Whichever of a switch's two decks is shut, its 1250 A must reach the same load bars, and this part joins the two upper terminals of a pole to them, 1,200 times a year. The terminals are upright, 50 mm wide and 15 mm thick, with facing sides 120 mm apart; above the switch's axis the housing ends at 100 mm, their M12 bolts, 50 mm long, are at 122 mm and their ends at 150 mm. The load bars lie level at 165 mm, 50 mm wide, on two M10 bolts 20 mm to either side of the middle, and the next phase is 80 mm away.

A U fits between the terminals with its legs' outsides against them, and its top carries the load bars. Bent from one piece of copper bar, it has no joints of its own.

The section is 50 x 10 mm with rounded edges, 495 mm², so 1250 A gives 2.5 A/mm². The 50 mm width keeps 30 mm to the next phase.

The legs start at 104 mm, clear of the housing. The inner bend radius is 12 mm, so the outside stays flat up to 143 mm and 39 mm of each leg lies on its terminal. The top is flat for 38 mm to each side of the middle, enough for the M10 bolts and their washers.

Between the legs there are 100 mm. An M12 bolt, 57.5 mm long with its head, can be put in from there. Holes are 13.5 and 11 mm. Tin plating keeps the bolted faces from oxidising.

The part in CadQuery (millimetres):

```python
"""Bridge. Joins the top terminals of both decks; z = 0 lies between them, and y is the height above the switch's axis."""

import cadquery as cq

BOTH = (1, -1)
CLEAR = {3: 3.4, 4: 4.5, 5: 5.5, 6: 6.6, 8: 9, 10: 11, 12: 13.5}
DECK_PITCH = 135
TERMINAL_T = 15
BRIDGE_HOLE = 122
BAR_W, BAR_EDGE = 50, 2.5  # EN 13601 flat bar with rounded edges
SOURCE_TOP = 104
BRIDGE_T, BRIDGE_BEND, BRIDGE_TOP, BRIDGE_BOLTS = 10, 12, 165, 20

BRIDGE_LEG = (DECK_PITCH - TERMINAL_T - BRIDGE_T) / 2

# Flat bar, bent along its middle line; BRIDGE_BEND is the inner radius.
middle_y = BRIDGE_TOP - BRIDGE_T / 2
middle_r = BRIDGE_BEND + BRIDGE_T / 2
middle = (
    cq.Workplane("YZ")
    .moveTo(SOURCE_TOP, -BRIDGE_LEG)
    .lineTo(middle_y - middle_r, -BRIDGE_LEG)
    .tangentArcPoint((middle_y, -BRIDGE_LEG + middle_r), relative=False)
    .lineTo(middle_y, BRIDGE_LEG - middle_r)
    .tangentArcPoint((middle_y - middle_r, BRIDGE_LEG), relative=False)
    .lineTo(SOURCE_TOP, BRIDGE_LEG)
    .wire()
)
section = cq.Sketch().rect(BAR_W, BRIDGE_T).vertices().fillet(BAR_EDGE)
bridge = (
    cq.Workplane("XZ", origin=(0, SOURCE_TOP, -BRIDGE_LEG))
    .placeSketch(section)
    .sweep(middle)
)

terminal_holes = (
    cq.Workplane("XY")
    .center(0, BRIDGE_HOLE)
    .circle(CLEAR[12] / 2)
    .extrude(DECK_PITCH, both=True)
)
bolt_holes = (
    cq.Workplane("XZ", origin=(0, BRIDGE_TOP, 0))
    .pushPoints([(0, s * BRIDGE_BOLTS) for s in BOTH])
    .circle(CLEAR[10] / 2)
    .extrude(BRIDGE_T)
)

result = bridge.cut(terminal_holes).cut(bolt_holes)
```
